A removable dust box sits over the suction duct of a robot vacuum cleaner. The joint between them must be closed each time the box is put back.

- Duct: a flat end face, 49 × 10 mm outside, round an opening of 44 × 5 mm with 2 mm corners.
- Box: a flat underside, 1.4 mm above that face, with an opening of 44.8 × 5.8 mm on the same centre.
- Surrounding hole in the housing: 51.4 × 12.4 mm.
- The box comes straight down. It is light, so the seal may push back with no more than about 2 N. The robot's lid, once shut, bears on the box and holds it at the height given above.
- Suction 300 Pa; dust and hair pass through.
- The seal stays on the duct when the box is lifted.
- 200,000 a year.

With only 300 Pa to hold, softness matters more than strength: a stiff seal would lift the box. I use soft self-adhesive foam, die-cut as a flat frame, which needs no mould.

The foam is 2.0 mm thick in a gap of 1.4, so it is squeezed by 0.6 mm. That takes up small errors in height. At about 4 kPa over the duct's 260 mm² face it pushes back with 1 N. The shut lid holds the box down against that, so the squeeze doesn't hang on the box's weight.

The inside follows the duct's 44 × 5 mm opening, so no foam stands in the air's way. The frame is 3.2 mm wide. It covers the whole end face and still clears the housing by 0.5 mm all round. Its adhesive side goes on the duct, and the box only rests on the other.

The model, in build123d:

```python
"""Inlet gasket. z = 0 is the duct's end face; the origin is the robot's middle, and the duct's centre lies at y = SLOT_Y."""

from functools import cache
from build123d import *

SLOT_Y = -1.1
SLOT_L = 44.0
SLOT_W = 5.0
GASKET_T = 2.0
GASKET_W = 3.2


def panel(x0, x1, y0, y1, corner=0.0):
    with BuildSketch() as outline:
        with Locations(((x0 + x1) / 2, (y0 + y1) / 2)):
            Rectangle(abs(x1 - x0), abs(y1 - y0))
        if corner:
            fillet(outline.vertices(), corner)
    return outline.sketch


def slot_outline(grow=0.0):
    return panel(-SLOT_L / 2 - grow, SLOT_L / 2 + grow, SLOT_Y - SLOT_W / 2 - grow, SLOT_Y + SLOT_W / 2 + grow, 2 + grow)


@cache
def make_inlet_gasket():
    with BuildPart() as gasket:
        with BuildSketch():
            add(slot_outline(GASKET_W))
            add(slot_outline(), mode=Mode.SUBTRACT)
        extrude(amount=GASKET_T)
    return gasket.part


result = make_inlet_gasket()
```
